Under the stage plate of a wafer load port, a sprung plunger with 15 mm of travel feels whether a pod is there, and this piece seats its spring, guides its tail and carries its slot sensor. Measured down from the plate's underside on the plunger's axis, the 10 mm collar comes out of a 10.5 mm bore and its underside sinks to 6 mm, where the spring, 8.5 mm outside, must still have 10 mm of length and pushes with about 2 N (21 mm x 0.1 N/mm); the 3 mm tail ends at 26 mm when up and 41 mm when down, and must cut the beam after 2 mm of travel. The sensor's foot is 26 x 13 mm with two holes 19 mm apart, and its beam lies 9 mm off the foot; the plate's underside has two M3 threads, 8 mm deep, 9.5 mm to either side of the axis; a post stands 17 mm to one side of the axis, another plate lies 44 mm below, and 400 holders are needed a year.

One piece must hold spring, tail and sensor in line, so I mill it from 6061 aluminium bar and anodise it. A 10.5 mm bore carries on the plate's own bore, so the collar passes without a step. It is 16 mm deep: 6 mm for the collar's travel and 10 mm for the pressed spring. Below it, 3 mm of material with a 3.3 mm hole guides the tail, which makes the body 19 mm thick. The beam has to lie 26 + 2 = 28 mm down. A leg 6 mm thick puts the sensor's foot there, 9 mm from the axis, and runs on to 36 mm to back the whole foot; two M3 threads go through it. The body is 28 mm wide, which leaves 3 mm to the post. Two M3 screws hold it to the plate from below. Their heads are sunk 14.5 mm, so only 4.5 mm is clamped and 10 mm screws are long enough.

The part in CadQuery (millimetres):

```python
"""Presence holder."""

import cadquery as cq

CLEAR = {2: 2.4, 3: 3.4, 4: 4.5, 5: 5.5, 6: 6.6, 8: 9}
COUNTERBORE = {2: 4.5, 3: 6.5, 4: 8, 5: 10, 6: 11, 8: 15}
SINK = {3: 3.5, 4: 4.5, 5: 5.5, 6: 6.5}
KINEMATIC_H = 13
POD_BASE_Z = (2, 10)  # over the stage plate's top: the seated pod's underside, and a ledge in its base that is not used here
FORK_BEAM = 9
FORK_HOLES = [(-9.5, 0), (9.5, 0)]
PLUNGER_D = 6
PLUNGER_TAIL = 3
PLUNGER_ROOM = PLUNGER_D + 4.5
PRESENCE_EXTRA = KINEMATIC_H - POD_BASE_Z[0]  # a pod on the tips of the plate's locating pins stands so much higher than a seated one; the plunger has to feel it too, so the holder is that much deeper
HOLDER_W, HOLDER_T, HOLDER_LEG, HOLDER_SEAT, HOLDER_SENSOR_Z = 28, 8, 6, 5, -17

extra = PRESENCE_EXTRA
seat_d = PLUNGER_ROOM

back, thick, beam = -FORK_BEAM - HOLDER_LEG, HOLDER_T + extra, HOLDER_SENSOR_Z - extra

top = cq.Workplane("XY")
underside = cq.Workplane("XY", origin=(0, 0, -thick)).workplane(invert=True)
rear = cq.Workplane("XZ", origin=(0, back, 0))

holder = (
    cq.Workplane("YZ")
    .polyline([(back, 0), (back, beam - 8), (-FORK_BEAM, beam - 8), (-FORK_BEAM, -thick), (7, -thick), (7, 0)])
    .close()
    .extrude(HOLDER_W / 2, both=True)
    .copyWorkplane(top)
    .pushPoints([(0, 0)])
    .cboreHole(PLUNGER_TAIL + 0.3, seat_d, HOLDER_SEAT + extra, thick)
    .copyWorkplane(underside)
    .pushPoints(FORK_HOLES)
    .cboreHole(CLEAR[3], COUNTERBORE[3], SINK[3] + extra, thick)
    .copyWorkplane(rear)
    .pushPoints([(x, beam) for x, _ in FORK_HOLES])
    .hole(3, HOLDER_LEG)
)

result = holder
```
